Handrail posts on our treadmill must stand firmly in the deck, yet come out for transport. Please design what holds a post's foot.

All heights are above the floor. The post is a steel tube of 32 mm; its foot stands at 440 and it is straight up to 625. Its axis runs 27.5 mm in front of a vertical steel plate, 8 mm thick, that ends at height 510. On the inner side a square steel tube of 50 mm stands out from the same plate, from height 460 to 510, with its side 29 mm from the post's axis. From 510 to 522 lies a footboard with a 58 mm hole round the post's axis. The post is fixed and released from the outer side of the machine.

At worst the rail pushes one post with 600 N sideways at height 1,563. With the posts out, four long M16 eye bolts in the same places lift the machine, 900 kg; assume that two carry it all. Yearly need: 100.

The push makes 600 N x (1,563 - 560) mm = 602 N m at the mouth of a socket that ends at 560. A bore 120 mm deep takes that as a pair of forces about 80 mm apart, near 7.5 kN each, so I want thick walls.

Bright S235 bar of 55 mm touches the plate, since its radius is exactly 27.5 mm, and passes the footboard's hole. It is 140 mm long, from height 420 to 560, and clears the square tube by 1.5 mm. It is welded to the plate over 90 mm on the outer side, but on the inner side only over the 40 mm below that tube. The outer seam alone, with a 5 mm throat, takes the push at 600 N x (1,563 - 465) mm / (5 x 90² / 6) mm³ = 98 MPa, which S235 bears. Drilled to 32.5 mm, it keeps 11 mm of wall.

Two M8 set screws on the outer side clamp the post. They sit at heights 480 and 542, below and above the footboard, so both can be reached. The 20 mm floor carries the post and is tapped M16 right through for the eye bolt.

The bar is drilled and chamfered on the lathe. All threads are cut after welding.

The part in CadQuery (millimetres):

```python
"""Post socket, from its underside, which lies at height 420. z is up, and x points to the machine's outer side."""

import cadquery as cq

POST_FOOT = 440
COLLAR_D, COLLAR_TOP, COLLAR_FLOOR, COLLAR_BORE, COLLAR_SCREW_Z = 55, 560, 20, 32.5, (480, 542)
LIFTING_THREAD = 16  # with the posts out, their sockets take four long eye bolts that lift the deck or the whole machine


def contour(points):
    """A turned piece's half section from (diameter, z) pairs."""
    return cq.Workplane("XZ").polyline([(d / 2, z) for d, z in points]).close()


COLLAR_L = COLLAR_TOP - POST_FOOT + COLLAR_FLOOR
COLLAR_OUT = [(COLLAR_D, 0), (COLLAR_D, COLLAR_L - 2), (COLLAR_D - 4, COLLAR_L)]
COLLAR_IN = [(COLLAR_BORE + 2, COLLAR_L), (COLLAR_BORE, COLLAR_L - 1), (COLLAR_BORE, COLLAR_FLOOR), (LIFTING_THREAD, COLLAR_FLOOR), (LIFTING_THREAD, 0)]

screw_holes = (
    cq.Workplane("YZ")
    .pushPoints([(0, z - POST_FOOT + COLLAR_FLOOR) for z in COLLAR_SCREW_Z])
    .circle(8 / 2)
    .extrude(COLLAR_D / 2)
)

result = contour(COLLAR_OUT + COLLAR_IN).revolve(360, (0, 0, 0), (0, 1, 0)).cut(screw_holes)
```
